This hinged carrier holds three NH3 fuses (0.9 kg each) and switches 400 V, 530 A by hand; 500 a year. Datum: its pivot, two 6 mm pins in a base 249 mm wide; x runs to the grip, z toward the door. Closed, the fuses centre on x = 135 at 82 mm pitch, blade edges at z = -8, and the carrier rests on arc chutes at z = 52.5. Lug necks, 6 wide and 5 high, start at z = 52; lugs lie between 59.5 and 70.5 mm apart. Jaws at x = 77.5 and 199 each drag about 73 N; the hand may use 300 N. An 8 mm sprung pin at x = 213, z = 41 locks it closed and holds it at 20 degrees, under a door at z = 141. At 60 degrees it stops against the base at x = 32, z = -36. Fuse labels must be visible, and arc gas kept off the hand and off the meter just beyond the grip. A clear pane, 112 x 257 x 2, closes the carrier's top at z = 72.5, on four 4.2 mm tapping screws at x = 91 and 179, 82 mm apart.

Insulation, hinge, fuse holder and handle all meet here, so I mould them as one piece in flame-retardant, glass-filled PBT, with slides for the pivot and pin holes.

A 4.5 mm floor carries the fuses in keyholes. The lugs enter, slide 10 mm and are held by barbs on two sprung arms, so changing a fuse needs no tool. An opening of 28 x 44 over each fuse shows its label.

Cheeks 4.4 mm thick run outside the base to the pivots. Both have the same outline and a 9.5 mm hole, though the pin works on one only: it enters the hole at ON, and the lower edge rests on it at 20 degrees. A tail on each cheek meets the base at 60.

The grip is 277 mm from the pivot, so the jaws' drag comes to 3 x 73 x (77.5 + 199) / 277 = 219 N. It is a hollow bar, 20 x 24. At 300 N in mid-span it sees about 19 MPa. Fingers have 28 mm in front of an apron that turns the arc's gas away. Parked, the grip stays 5 mm below the door.

CAD program (CadQuery, mm):

```python
"""Fuse carrier, closed. x = 0 is the middle of the fuses and z = 0 the floor's underside, so the pivot is at x = -135, z = -52.5."""

from math import cos, radians, sin
import cadquery as cq

STEEL = 3
DRAFT = 0.6
WALL = 4.4
BOSS = 8.8
PILOT = 3.5
PM = (-1, 1)
PIN_D = 6
BUSH_H = 14
POST_H = 30
BAR_H = 40
PLATE_Z = BUSH_H + STEEL
FLOOR_Z = PLATE_Z + POST_H
BAR_Z = FLOOR_Z + BAR_H / 2
POLE_PITCH = 82
POLES = (POLE_PITCH, 0, -POLE_PITCH)
BLADE_T = 6
BLADE_H = 32
LUG_UP = 60
LUG_NECK = 5
LUG_LIMITS, LUG_SLIDE = (59.5, 70.5), 10  # the least inside and the most outside the grip lugs
FUSE_REACH = 89
BLADE_Z = BAR_Z + FUSE_REACH - BLADE_H
PIVOT_X, PIVOT_Z, HEEL, CROSS_X = -135, BLADE_Z + 8, 12, 94
BASE_TOP = PIVOT_Z + 10
CARRIER_HALF = 129
CARRIER_X = (-95.5, 104)
CARRIER_T = 4.5
TRAY_H = 20
WINDOW_HALF = 56
CARRIER_Z = BLADE_Z + LUG_UP + LUG_NECK - CARRIER_T
PARK, CARRIER_OPEN, TAIL_STOP = 20, 60, (32, -36)  # OFF under the shut door; open, where the cheeks' tails meet the base, from the pivot
PARK_X = 78
PARK_Z = 173
PARK_PIN = 8
WINDOW_SCREWS = [(44 * i, POLE_PITCH / 2 * j) for i in PM for j in PM]
GRIP_X, GRIP_Z = (132, 152), (-12, -36)


def span(size, middle=0):
    return middle - size / 2, middle + size / 2


def pad(x, y, z, r=0, blend=0):
    """A rectangle extruded from z[0] to z[1], drafted that way; r rounds its corners, blend its far end."""
    outline = cq.Sketch().rect(abs(x[1] - x[0]), abs(y[1] - y[0]))
    if r:
        outline = outline.vertices().fillet(r)
    feature = cq.Workplane("XY").placeSketch(outline).extrude(abs(z[1] - z[0]), taper=DRAFT)
    if blend:
        feature = feature.faces(">Z").edges().fillet(blend)
    if z[1] < z[0]:
        feature = feature.rotate((0, 0, 0), (1, 0, 0), 180)
    return feature.translate((sum(x) / 2, sum(y) / 2, z[0]))


def on_carrier(x, z, angle=0):
    """The carrier's point that lies x, z from the pivot when it is open by that angle."""
    c, s = cos(radians(angle)), sin(radians(angle))
    return PIVOT_X + x * c + z * s, PIVOT_Z - CARRIER_Z - x * s + z * c


def carrier_tail():
    return [on_carrier(TAIL_STOP[0] + x, TAIL_STOP[1] + z, CARRIER_OPEN) for x, z in ((-16, -10), (0, -6), (0, 6))]


pivot, skirt, width = PIVOT_Z - CARRIER_Z, BASE_TOP + 3 - CARRIER_Z, span(2 * CARRIER_HALF - WALL)
rest = on_carrier(PARK_X - PIVOT_X, PARK_Z - PIVOT_Z, PARK)[1] + PARK_PIN / 2  # the edge that lies on the park pin

# cheeks
cheek = pad((PIVOT_X - 40, GRIP_X[1] - 2), span(WALL, CARRIER_HALF - WALL / 2), (0, pivot - 50))
profile = (
    cq.Workplane("XZ")
    .polyline([
        (CARRIER_X[0], 0), on_carrier(-HEEL, HEEL), *carrier_tail(), on_carrier(20, -HEEL),
        (15, pivot - HEEL), (PARK_X - 30, rest), (CROSS_X, rest), (CARRIER_X[1] + 2, pivot - 20),
        (GRIP_X[0], GRIP_Z[1]), (GRIP_X[1], GRIP_Z[1]), (GRIP_X[1], GRIP_Z[0]),
        (GRIP_X[0] - 6, GRIP_Z[0]), (CARRIER_X[1], 0),
    ])
    .close()
    .extrude(CARRIER_HALF, both=True)
)
carrier = cheek.union(cheek.mirror("XZ")).intersect(profile)

carrier = (
    carrier
    .union(pad(GRIP_X, width, GRIP_Z))
    .cut(pad((GRIP_X[0] + WALL, GRIP_X[1] - WALL), span(2 * (CARRIER_HALF - WALL) - 1), (GRIP_Z[1], GRIP_Z[0] - WALL), 2, 1))
    .union(pad(CARRIER_X, span(2 * CARRIER_HALF), (0, CARRIER_T)))
    .union(pad(span(2 * WINDOW_HALF), span(2 * CARRIER_HALF), (0, TRAY_H)))
    .cut(pad(span(2 * WINDOW_HALF - 7), span(2 * CARRIER_HALF - 7), (TRAY_H, CARRIER_T), 2, 1))
    .union(pad((CARRIER_X[1] - 4, CARRIER_X[1]), width, (0, pivot - 18)))  # an apron keeps the arc's gas from the hand and the meter
    .union(pad((CARRIER_X[0], CARRIER_X[0] + 3), width, (0, skirt)))
)
for side in PM:  # phase barriers
    carrier = carrier.union(pad(span(2 * CROSS_X - 8, -4), span(2.6, side * POLE_PITCH / 2), (0, skirt)))
for y in POLES:  # shows the fuse's rating and indicator
    carrier = carrier.cut(pad(span(28), span(44, y), (CARRIER_T, 0), 3))

# keyholes for the grip lugs
lug, room = sum(LUG_LIMITS) / 4, (LUG_LIMITS[1] - LUG_LIMITS[0]) / 2 + 0.5
keyhole = (
    cq.Sketch()
    .push([(lug - LUG_SLIDE, 0), (-lug - LUG_SLIDE, 0)])
    .rect(room, 16.4)
    .reset()
    .push([(lug - LUG_SLIDE / 2, 0)])
    .rect(room + LUG_SLIDE, BLADE_T + 0.4)
    .reset()
    .push([(-lug, 0)])  # two arms, whose barbs close behind the neck
    .rect(18, BLADE_T + 0.4)
    .reset()
    .push([(-lug, -7.2), (-lug, 7.2)])
    .rect(18, 2)
    .reset()
    .push([(-lug - room / 2 - 1, side * (BLADE_T + 2.2) / 2) for side in PM])
    .circle(1.5, mode="s")
    .reset()
    .clean()
)
keyholes = cq.Workplane("XY").placeSketch(keyhole).extrude(CARRIER_T)
for y in POLES:
    carrier = carrier.cut(keyholes.translate((0, y, 0)))

screw_bosses = (
    cq.Workplane("XY", origin=(0, 0, CARRIER_T))
    .pushPoints(WINDOW_SCREWS)
    .circle(BOSS / 2)
    .extrude(TRAY_H - CARRIER_T, taper=DRAFT)
)
pilots = (
    cq.Workplane(cq.Plane((0, 0, TRAY_H), (1, 0, 0), (0, 0, -1)))
    .pushPoints(WINDOW_SCREWS)
    .circle(PILOT / 2)
    .extrude(TRAY_H - CARRIER_T, taper=DRAFT)
)
carrier = carrier.union(screw_bosses).cut(pilots)

pivot_hole = cq.Workplane("XZ").moveTo(PIVOT_X, pivot).circle((PIN_D + 0.1) / 2).extrude(300, both=True)
carrier = carrier.cut(pivot_hole)
for side in PM:  # the park pin latches ON here
    latch = (
        cq.Workplane("XZ", origin=(0, side * (CARRIER_HALF - WALL / 2), 0))
        .moveTo(PARK_X, PARK_Z - CARRIER_Z)
        .circle((PARK_PIN + 1.5) / 2)
        .extrude(WALL / 2, both=True)
    )
    carrier = carrier.cut(latch)

result = carrier
```
